- Joins a trailer's tongue to the round shank of a ball coupler's head. Datum: the jack's axis; "ahead" is toward the ball.
- Tongue: two beams 76 mm deep at 50° included, welded inside this part with at least 140 mm of overlap each.
- Jack: 57.15 mm tube; three 3/8 in bolts, 79.4 mm between centres.
- Shank: 46.5 mm round, on the centreline, rear end 113 mm ahead; it is welded in.
- A sliding sleeve with a 58.5 mm bore runs back to 160 mm ahead. Its 57 mm coil spring, 2.8 mm wire, pushes on this part 189 mm ahead.
- A 6 mm safety pin crosses part and shank 176.5 mm ahead.
- A 16 mm stud is welded on top, 122 mm ahead, 15 mm aside.
- Breaking loads at the ball, 290 mm ahead: 93.4 kN lengthwise, 31.1 kN sideways, 40.5 kN upright.
- Outdoors, road salt; water must drain from the sleeve.
- 20,000 a year.

The part has to change from a wide channel to a round socket. I make it from one 5 mm S355 blank: pressed to a channel, pierced, and curled shut over a mandrel at the front. No separate tube has to be joined on.

The flanges stand at 25° each side and are 76 mm deep. They run straight to 95 mm ahead of the jack, which gives 165 mm of overlap at the plate. There the upright load makes 40.5 × 195 = 7,900 Nm, so I keep the section deep and flare it gently down to the neck. The bends are 7.5 mm inside, 1.5 thicknesses.

The neck is 57 mm outside and 47 mm inside. It leaves the sleeve 1.5 mm of play and its 5 mm wall seats the spring. A 5 mm seam lets the weld reach the shank; its last 8 mm stays open as a drain. Further beads cross the throat and hold the shank's end.

The jack's hole is 57.5 mm, and radial slots, 11.5 mm wide or more, take the bolts.

CAD program (FreeCAD, mm):

```python
"""Housing, drawn upside down: the top plate lies at -Z and the seam at +Z. X runs ahead from the jack's axis, and Z starts at the neck's axis. The collar is the sliding sleeve."""

import FreeCAD as App
import Part
from FreeCAD import Vector
from math import asin, atan, atan2, cos, degrees, pi, radians, sin, tan

PLATE = 5
FLANGE_ANGLE = 25  # each side, for a 50 degree A-frame tongue
FLANGE_Y = 99.5  # abreast of the jack
FLANGE_TOP, BEND_R = 47.5, 12.5  # 76 deep, for beams of 3 in
REAR_X, TIP_X, TIP_R = -54.5, -82.5, 2
JACK_D = 57.5  # for the 2 1/4 in (57.15) tube of an A-frame jack, three 3/8 in bolts at 3 1/8 in centres
SLOT_W, SLOTS = 11.5, [(0, 40, 50), (120, 39, 47), (117, 38.5, 43)]  # angle, radii of the two ends; the last widens the rear slots
FLARE_X, NECK_X = 95, 159
FLARE = [(111, 47.5, 14.5, 44.5, 45), (127, 39, 20.5, 27.5, 35.5), (143, 31.2, 26, 9.5, 29)]  # x, half width, bend radius, rim y, rim z
NECK_R, SEAM = 28.5, 5  # the seam is welded through to the shank
NECK_END, SEAM_END = 189, 181  # the seam's open end drains the collar
THROAT_WELD = [(134, 14, 24), (138, 16.5, 28.5), (144, 13, 29.5), (151, 9, 29.3), (NECK_X, 6, 28.4)]  # x, half width, crown z
END_WELDS = [(113, 0, -21, 7, 14), (121, 21, -19.5, 7, 13), (121, -21, -19.5, 7, 13)]  # x, y, z, radius, half width
BALL_X = 290
SHANK_R, SHANK_END = 23.25, -177
STOP_X = -43  # from the ball's axis, like SHANK_END: the shoulder on the coupler's head that stops the collar
COLLAR_X = 163
COLLAR_L = 63.5
FORWARD = BALL_X + STOP_X - COLLAR_X - COLLAR_L
SAFETY_HOLE = 6.4
SHANK_Z = SHANK_R + PLATE - NECK_R  # the shank has play in the neck, and is welded where it lies on the plate
SAFETY_X = COLLAR_X + FORWARD - 7
ACROSS = App.Rotation(Vector(1, 1, 1), 120)  # turns X to Y and Y to Z


def flange(x):
    """The housing's row at x along the straight flanges."""
    half = FLANGE_Y - x * tan(radians(FLANGE_ANGLE))
    return x, half, BEND_R, half, FLANGE_TOP


def flare_rows():
    """The rows from flange to neck, each with the slope of its wall."""
    rows = [flange(FLARE_X), *FLARE, (NECK_X, NECK_R)]
    return [(*rows[0], FLANGE_ANGLE)] + [(*row, degrees(atan((a[1] - b[1]) / (b[0] - a[0])))) for a, row, b in zip(rows, rows[1:], rows[2:])]


def curl(side, rim):
    """An arc that leaves side along Z and ends at rim."""
    chord = rim - side
    bulge = tan(atan2(-chord.y, chord.z) / 2) / 2
    middle = side + chord * 0.5 + Vector(0, chord.z, -chord.y) * bulge
    return Part.Arc(side, middle, rim).toShape()


def skin(y, z, r, rim):
    """Top plate, bend, and a wall that curls in to its rim."""
    toe, side = Vector(0, y - r, z), Vector(0, y, z + r)
    middle = Vector(0, y - r + r * sin(radians(45)), z + r - r * cos(radians(45)))
    return [
        Part.makeLine(Vector(0, 0, z), toe),
        Part.Arc(toe, middle, side).toShape(),
        curl(side, rim) if rim.y < y - 0.01 else Part.makeLine(side, rim),
    ]


def between(x, outer, inner):
    """The outline across x between the outer and the inner skin."""
    rim = Part.makeLine(outer[-1].Vertexes[-1].Point, inner[-1].Vertexes[-1].Point)
    middle = Part.makeLine(inner[0].Vertexes[0].Point, outer[0].Vertexes[0].Point)
    return Part.Wire([*outer, rim, *inner[::-1], middle]).translated(Vector(x, 0, 0))


def wall_section(x, half, bend, rim_y, rim_z, slope):
    """Half of the housing across x."""
    wall = PLATE / cos(radians(slope))
    outer = skin(half, -NECK_R, bend, Vector(0, rim_y, rim_z))
    edge = outer[-1]
    inward = Vector(1, 0, 0).cross(edge.tangentAt(edge.LastParameter))
    inner = skin(half - wall, PLATE - NECK_R, bend - PLATE, edge.Vertexes[-1].Point + inward * wall)
    return between(x, outer, inner)


def neck_arc(r, start, end):
    """An arc about the neck's axis, between two angles."""
    return Part.Arc(*(Vector(0, r * cos(radians(a)), r * sin(radians(a))) for a in (start, (start + end) / 2, end))).toShape()


def seam_angle(r):
    """The angle at which an arc about the neck's axis meets the seam."""
    return 90 - degrees(asin(SEAM / 2 / r))


def neck_section():
    """Half of the round neck, open at the seam; its three arcs answer to plate, bend and wall."""
    return between(NECK_X, *([neck_arc(r, -90, -88), neck_arc(r, -88, 0), neck_arc(r, 0, seam_angle(r))] for r in (NECK_R, NECK_R - PLATE)))


def neck():
    """The round neck, open at the seam."""
    outline = between(NECK_X, *([neck_arc(r, -180 - seam_angle(r), seam_angle(r))] for r in (NECK_R, NECK_R - PLATE)))
    return Part.Face(outline).extrude(Vector(NECK_END - NECK_X, 0, 0))


def rear():
    """What is cut away behind the plate and the flanges."""
    corners = [(REAR_X, -40), (REAR_X, -20), (TIP_X, FLANGE_TOP), (REAR_X, FLANGE_TOP + 5), (TIP_X - 30, FLANGE_TOP + 5), (TIP_X - 30, -40)]
    outline = Part.makePolygon([Vector(x, -150, z) for x, z in corners + corners[:1]])
    block = Part.Face(outline).extrude(Vector(0, 300, 0))
    for corner, r in ((Vector(REAR_X, 0, -20), 6), (Vector(TIP_X, 0, FLANGE_TOP), TIP_R)):
        edge = min(block.Edges, key=lambda e: e.CenterOfMass.distanceToPoint(corner))
        block = block.makeFillet(r, [edge])
    return block


def housing_from(flare):
    """Plate and flanges, the flare through those half sections, and the neck."""
    angle = radians(FLANGE_ANGLE)
    side = Part.Face(flare[0]).extrude(Vector(-cos(angle), sin(angle), 0) * 205)
    corners = [(FLARE_X, 0), (REAR_X - 10, 90), (REAR_X - 10, 0), (FLARE_X, 0)]
    plate = Part.Face(Part.makePolygon([Vector(x, y, -NECK_R) for x, y in corners])).extrude(Vector(0, 0, PLATE))
    half = side.fuse(plate).fuse(Part.makeLoft(flare, True, False, False, 8)).removeSplitter()
    return (
        half.fuse(half.mirror(Vector(0, 0, 0), Vector(0, 1, 0)))
        .fuse(neck())
        .cut(rear())
        .cut(jack_holes())
        .cut(safety_hole())
        .removeSplitter()
    )


def safety_hole():
    return Part.makeCylinder(SAFETY_HOLE / 2, 4 * NECK_R, Vector(SAFETY_X, -2 * NECK_R, 0), Vector(0, 1, 0))


def jack_holes():
    holes = Part.makeCylinder(JACK_D / 2, NECK_R, Vector(0, 0, -NECK_R))
    r = SLOT_W / 2
    for angle, near, far in SLOTS:
        outline = Part.Wire([
            Part.makeLine(Vector(near, -r, 0), Vector(far, -r, 0)),
            Part.Arc(Vector(far, -r, 0), Vector(far + r, 0, 0), Vector(far, r, 0)).toShape(),
            Part.makeLine(Vector(far, r, 0), Vector(near, r, 0)),
            Part.Arc(Vector(near, r, 0), Vector(near - r, 0, 0), Vector(near, -r, 0)).toShape(),
        ])
        slot = Part.Face(outline).extrude(Vector(0, 0, -NECK_R))
        holes = holes.fuse(slot.rotated(Vector(0, 0, 0), Vector(0, 0, 1), angle))
        if angle:
            holes = holes.fuse(slot.rotated(Vector(0, 0, 0), Vector(0, 0, 1), -angle))
    return holes


def throat_section(x, half, crown):
    """The ellipse of the throat's bead across x, starting at the end of its long axis."""
    outline = Part.Wire([Part.Ellipse(Vector(0, 0, 0), max(half, 9), min(half, 9)).toShape()])
    upright = App.Rotation(Vector(0, 0, 1), 90 if half < 9 else 0)
    outline.Placement = App.Placement(Vector(x, 0, crown - 9), ACROSS.multiply(upright))
    return outline


def welds():
    """The MIG beads round the shank: across the throat and along the seam, laid from outside, and three at its end, from the open rear."""
    throat = [throat_section(*row) for row in THROAT_WELD]
    seam = Part.makeBox(  # dressed flush for the collar
        SEAM_END - NECK_X + 3, SEAM + 1, PLATE + 1, Vector(NECK_X - 3, -(SEAM + 1) / 2, NECK_R - 0.3 - (PLATE + 1))
    )
    beads = Part.makeLoft(throat, True, False, False, 8).fuse(seam)
    for x, y, z, r, half in END_WELDS:
        arc = Part.ArcOfEllipse(Part.Ellipse(Vector(0, 0, 0), half, r), pi, 2 * pi).toShape()
        axis = Part.makeLine(Vector(half, 0, 0), Vector(-half, 0, 0))
        bead = Part.Face(Part.Wire([arc, axis])).revolve(Vector(0, 0, 0), Vector(1, 0, 0), 360)
        bead.Placement = App.Placement(Vector(x, y, z), ACROSS)
        beads = beads.fuse(bead)
    shank = Part.makeCylinder(SHANK_R + 0.02, 100, Vector(BALL_X + SHANK_END, 0, SHANK_Z), Vector(1, 0, 0))
    return beads.cut(shank)


housing = housing_from([*(wall_section(*row) for row in flare_rows()), neck_section()])
result = housing.fuse(welds()).removeSplitter()  # laid at assembly, and drawn with the housing
Part.show(result)
```
